Left wall of a servo drive's case. Six drives stand in a row in each cabinet, 2 mm apart, so 900 walls a year.

- Datum: the drive's middle on its mounting panel; x right, y up, z out.
- Case: its back has a left lip with the outer face at x −41.5, ending at z 14. The wall continues it in the same plane.
- End plates: outer faces at y ±155. Each has a 14 mm flange with its face at x −40, from z 3 to 87.5.
- Front plate: its back is at z 90.5, and it comes off for service.
- Two copper links cross the wall at 560 V DC: 10 mm wide, at y 28 and 47, backs at z 76 or 78. Keep earthed metal 8 mm away. They are fitted from the front.
- Under them lies an insulating plate, 44.6 mm wide, middle at y 37.5, z 69.7 to 75.7.
- A 16-way flat cable, 20 mm wide, crosses at y −106, in front of z 77.

This wall closes the case between the lip, the two end plates and the front. The end plates already have flanges to weld to, so it needs no bends: a flat piece of 1.5 mm galvanised sheet, 310 × 76.5 mm, laser cut and spot welded to those flanges. With its outer face at x −41.5 it stays in line with the lip and keeps the 2 mm gap to the next drive.

Both cut-outs are open toward the front, so links and cable can be laid in or lifted out once the front plate is off.

- **Bus notch:** y 15 to 60, down to z 68. That leaves 8 mm beside the links and at least 8 mm behind them. The insulating plate has 0.2 mm at each side.
- **Cable notch:** 36 mm wide, down to z 76, so the 20 mm cable passes with about 8 mm at each side.
- The cable notch's inner corners have a 3 mm radius, those of the bus notch 1.5 mm: they end at z 69.5, behind the insulating plate. At 3 mm, the plate's square back edges, at z 69.7, would run 0.09 mm into them. The case's right wall has the same notch with 3 mm corners; its designer is asked to cut them to 1.5 mm too, or the plate won't fit there.

The model, in build123d:

```python
"""Drive side."""

from build123d import *

CASE_SHEET = 1.5
DRIVE_W = 83
DRIVE_H = 310
MODULE_D = 92
DRIVE_Z = 946
DRIVE_LIP = 14  # a drive's left wall is a sheet of its own above this
RIBBON_Z = 840
RIBBON_NOTCH = (36, 16)
BUS_Z, BUS_BAR, BUS_TOP, BUS_GAP = (974, 993), (10, 2), 76, 8
BUS_STAGGER = (0, 12)
CUT, MIDDLE = Mode.SUBTRACT, [(0, 0)]


def across(along, at):
    return {"x": Plane.YZ.offset(at), "y": Plane.XZ.offset(-at), "z": Plane.XY.offset(at)}[along]


def pull(sketch, span, along, mode, at=MIDDLE):
    """Extrudes the sketch over the span, and patterns it at the given places."""
    plane = across(along, 0)
    feature = extrude(sketch.sketch, amount=span[1] - span[0], dir=[float(along == a) for a in "xyz"], mode=Mode.PRIVATE)
    with Locations(*[plane.from_local_coords(tuple(p)) for p in at]):
        add(feature, mode=mode)


def about(size, middle=0):
    return middle - size / 2, middle + size / 2


def pad(w, h, span, at=MIDDLE, r=0, along="z", mode=Mode.ADD):
    """Extruded rectangles, with corners of radius r."""
    with BuildSketch(across(along, span[0])) as sketch:
        if 2 * r >= min(w, h):
            SlotOverall(max(w, h), min(w, h), rotation=90 * (h > w))
        elif r:
            RectangleRounded(w, h, r)
        else:
            Rectangle(w, h)
    pull(sketch, span, along, mode, at)


def pocket(w, h, span, at=MIDDLE, r=0, along="z"):
    pad(w, h, span, at, r, along, CUT)


def block(x, y, z, mode=Mode.ADD):
    pad(abs(x[1] - x[0]), abs(y[1] - y[0]), z, [(sum(x) / 2, sum(y) / 2)], mode=mode)


FRONT_SHEET = (MODULE_D - CASE_SHEET, MODULE_D)
DRIVE_POSTS = [(x, z - DRIVE_Z) for x, z in zip(BUS_STAGGER, BUS_Z)]
BUS_NOTCH = BUS_Z[1] - BUS_Z[0] + BUS_BAR[0] + 2 * BUS_GAP


def bus_notches(posts, span):
    pocket(BUS_NOTCH, 2 * (MODULE_D - BUS_TOP + BUS_GAP), span, [((posts[0][1] + posts[1][1]) / 2, MODULE_D)], 1.5, "x")  # its corners end behind the insulating plate
    pocket(RIBBON_NOTCH[0], 2 * RIBBON_NOTCH[1], span, [(posts[0][1] + RIBBON_Z - BUS_Z[0], MODULE_D)], 3, "x")


wall = (-DRIVE_W / 2, CASE_SHEET - DRIVE_W / 2)
with BuildPart() as side:
    block(wall, about(DRIVE_H), (DRIVE_LIP, FRONT_SHEET[0]))
    bus_notches(DRIVE_POSTS, wall)

result = side.part
```
